Two of these hold a drone's battery, one on each side, and let it be changed by hand; 200 a year.

The datum is on the deck below the battery's centre: x outward, y along the aircraft.

- Battery: 7.2 kg, 170 mm wide, 200 mm long, 130 mm high. Its underside must stand 6 mm above the deck to meet its connector. It is lowered from above.
- Deck: M4 nuts at x = 77, y = ±70.
- A hatch cover lies on the deck out to x = 67.5.
- The canopy's floor begins at x = 96, except between y = -35 and +35.
- A flat button, 4.76 mm thick and 14 mm wide, turns by 90° over the battery's top, on a 6 mm shoulder screw at x = 95, y = 0. The shoulder is 20 mm long, and a spring washer needs 0.7 mm. The button needs a stop at each end.
- The lid's 2 mm stay cord is tied at x = 92, y = 95.
- Bumps of three times the weight, up or down.

Downward, half of a bump is 106 N, and a 17 mm ledge along the battery's edge carries it. The ledge is 6 mm thick, which sets the connector's height. It starts 1 mm outside the hatch cover. Its M4 screws are sunk, so their heads stay under the battery.

Walls 3 mm thick and 50 mm high locate the side and both ends with 0.5 mm of play. Their upper edges are chamfered at the ends to lead the battery in.

Upward, the button holds it. It turns on a post that ends 0.3 mm above the battery and stands in the gap in the canopy's floor. The post is 19 × 30 mm with 3 mm walls, open at the back so that the screw's nut can be reached. Its roof is 14.5 mm thick, to suit the 20 mm shoulder. Two raised edges stop the button.

A small ear with a 2.5 mm hole takes the cord. Post, walls, stops and ear in one piece suit printing from PA12 powder.

The part in build123d (millimetres):

```python
"""Battery cradle. One side of the battery's bay, x outward. Floor and walls carry the battery; the post carries the button that keeps it from rising."""

from build123d import *

UP = (Align.CENTER, Align.CENTER, Align.MIN)
CLEAR = {3: 3.4, 4: 4.5, 5: 5.5, 6: 6.6}  # clearance holes
PLATE = 2.28  # stock sheet
BELLY = 563  # underside of the bottom plate
BAY = 56  # between the plates
FLOOR = BELLY + PLATE
CEILING = FLOOR + BAY
DECK = CEILING + PLATE


def block(x0, x1, y0, y1, z0, z1, mode=Mode.ADD):
    with Locations((min(x0, x1), min(y0, y1), min(z0, z1))):
        Box(abs(x1 - x0), abs(y1 - y0), abs(z1 - z0), align=Align.MIN, mode=mode)


def post(d, places, z0, z1, mode=Mode.ADD):
    """Upright round bosses at places (x, y)."""
    with Locations(*((x, y, min(z0, z1)) for x, y in places)):
        Cylinder(d / 2, abs(z1 - z0), align=UP, mode=mode)


def prism(plane, outline, start, end, radius=0):
    """An outline on a plane, drawn out from start to end along the plane's normal. A third number rounds that corner."""
    with BuildPart() as part:
        with BuildSketch(plane.offset(start)) as sketch:
            Polygon(*(p[:2] for p in outline), align=None)
            for p in outline:
                if r := (p[2] if len(p) > 2 else radius):
                    fillet(sketch.vertices().sort_by_distance((*p[:2], 0))[0], r)
        extrude(amount=end - start, dir=plane.z_dir)
    return part.part


SHOULDER_D, SHOULDER_L = 6, 20  # ISO 7379 shoulder screw
STAY_Y = 92
STAY_EAR = 95
BATTERY = (200, 170, 130)
BATTERY_LOW = DECK + 6
CRADLE_SCREWS, CRADLE_WALL, CRADLE_LEDGE = [(77, 70), (77, -70)], 50, 17
BUTTON_X = 95
BUTTON_R = 7
BUTTON_T = 4.76
WAVE_ROOM = 0.7
POST_HALF, POST_WALL, CRADLE_HEAD = 15, 3, 3
POST_TOP = BATTERY_LOW - DECK + BATTERY[2] + 0.3
POST_ROOF = POST_TOP + BUTTON_T + WAVE_ROOM - SHOULDER_L

x, y, floor = BATTERY[1] / 2 + 0.5, BATTERY[0] / 2 + 0.5, BATTERY_LOW - DECK
back = BUTTON_X + BUTTON_R + 2.5
with BuildPart() as cradle:
    block(x - CRADLE_LEDGE, x + 3, -y - 3, y + 3, 0, CRADLE_WALL)
    block(x - CRADLE_LEDGE, x, -y, y, floor, CRADLE_WALL, Mode.SUBTRACT)
    chamfer(cradle.edges().group_by(Axis.Z)[-1].filter_by(lambda e: abs(abs(e.center().Y) - y) < 0.01), 2)
    add(prism(Plane.XZ, [(x, 0), (back, 0), (back, POST_TOP), (x + 2, POST_TOP), (x, POST_TOP - 5)], -POST_HALF, POST_HALF))
    block(x + POST_WALL, back, POST_WALL - POST_HALF, POST_HALF - POST_WALL, floor, POST_ROOF, Mode.SUBTRACT)
    block(x + 2, BUTTON_X - 3, BUTTON_R, POST_HALF, POST_TOP, POST_TOP + 3)  # the button's two stops
    block(BUTTON_X + BUTTON_R, back, -POST_HALF, -BUTTON_R, POST_TOP, POST_TOP + 3)
    post(SHOULDER_D + 0.2, [(BUTTON_X, 0)], POST_ROOF, POST_TOP, Mode.SUBTRACT)
    block(x + 3, STAY_Y + 3, STAY_EAR - 6, STAY_EAR + 6, CRADLE_WALL - 8, CRADLE_WALL)
    post(2.5, [(STAY_Y, STAY_EAR)], 0, CRADLE_WALL, Mode.SUBTRACT)
    post(CLEAR[4], CRADLE_SCREWS, 0, floor, Mode.SUBTRACT)
    post(8.4, CRADLE_SCREWS, CRADLE_HEAD, floor, Mode.SUBTRACT)

result = cradle.part
```
